- Carries the head of a small toy figure on its torso. The head turns all round and tilts 10° each way.
- Datum: centre of the neck joint, z up.
- Head: ABS socket, 8.2 mm sphere, split front and back. Its mouth below is 4.9 mm across at the centre's level and widens 15° a side. A greased O-ring (2.5 bore, 1.5 cord) presses on the joint from behind.
- The head's floor has a 14.5 mm hole, 8 mm below the datum.
- Torso: two ABS halves that close round the post from front and back. Top face at z −9.4. A 5.15 mm square hole runs through the top and through an inner shelf from z −16.6 to −17.8.
- Load: 90 N upward pull on the head.
- The torso's hole must not show.
- Indoor play; 200,000 a year.

The post has to be a smooth bearing at one end and a key at the other. I mould it in acetal, which slides well on ABS.

An 8 mm ball fits the socket with 0.2 mm of play. Below it a stem of 4.6 mm thickens to 5.3 mm, slim enough for the tilt. An 11 mm collar lies on the torso and covers the square hole, whose diagonal is 7.3 mm, yet stays inside the head's hole when the head tilts.

A 5 mm square shank stops the post from turning with the head. Under the shelf it ends in a foot 8 mm wide and 1.4 mm thick. In a 90 N pull each end of the foot takes 45 N at 0.8 mm from the shank: 36 N mm on 5 × 1.4² / 6 = 1.6 mm³, or 22 MPa, well within acetal.

A core about 2.6 mm wide runs up from the foot and ends inside the ball. It evens out the walls and leaves the face under the O-ring unbroken.

The part in build123d (millimetres):

```python
"""Neck post. Origin at the ball's centre. The square shank is keyed in the torso's top wall and shelf. Only the collar shows."""

import math
from build123d import *

WALL = 1.1
CORE_DRAFT = 0.55
NECK_Z = 93.4
NECK_BALL_D = 8
NECK_STEM_D = 4.6
NECK_ROOT_D = 5.3
NECK_D = 11
NECK_KEY = 5
TORSO_TOP = 84
NECK_SHELF_Z, NECK_FOOT_W = 77, 8
CORE_PIN_D = 2.4
SOLID_UP = (Align.CENTER, Align.CENTER, Align.MIN)


def post(plane, at, d, start, end, draft=0.0):
    """A round post or hole, d across at start; with draft it narrows toward the end."""
    base, length = Plane(plane.offset(start).from_local_coords(at), z_dir=plane.z_dir * (end - start)), abs(end - start)
    if not draft:
        return Solid.make_cylinder(d / 2, length, base)
    return Solid.make_cone(d / 2, d / 2 - length * math.tan(math.radians(draft)), length, base)


def ball(at, d, poles=(0, 1, 0)):
    return Plane(at, z_dir=poles) * Solid.make_sphere(d / 2)


def neck_core():
    return post(Plane.XY, (0, 0), CORE_PIN_D + 0.2, NECK_SHELF_Z - NECK_Z - 4.2, 1.6, CORE_DRAFT)


top, foot = TORSO_TOP + 0.1 - NECK_Z, NECK_SHELF_Z - WALL - 0.4 - NECK_Z
with BuildPart() as neck:
    add(ball((0, 0, 0), NECK_BALL_D))
    with BuildSketch(Plane.XZ):
        Polygon((0, -2), (NECK_STEM_D / 2, -2), (NECK_ROOT_D / 2, top + 3), (NECK_D / 2, top + 1.6), (NECK_D / 2, top), (0, top - 0.1), align=None)
    revolve(axis=Axis.Z)
    with Locations((0, 0, foot - 0.5)):
        Box(NECK_KEY, NECK_KEY, top - foot + 1, align=SOLID_UP)
    with Locations((0, 0, foot - 1.4)):
        Box(NECK_FOOT_W, NECK_KEY, 1.4, align=SOLID_UP)
    add(neck_core(), mode=Mode.SUBTRACT)

result = neck.part
```
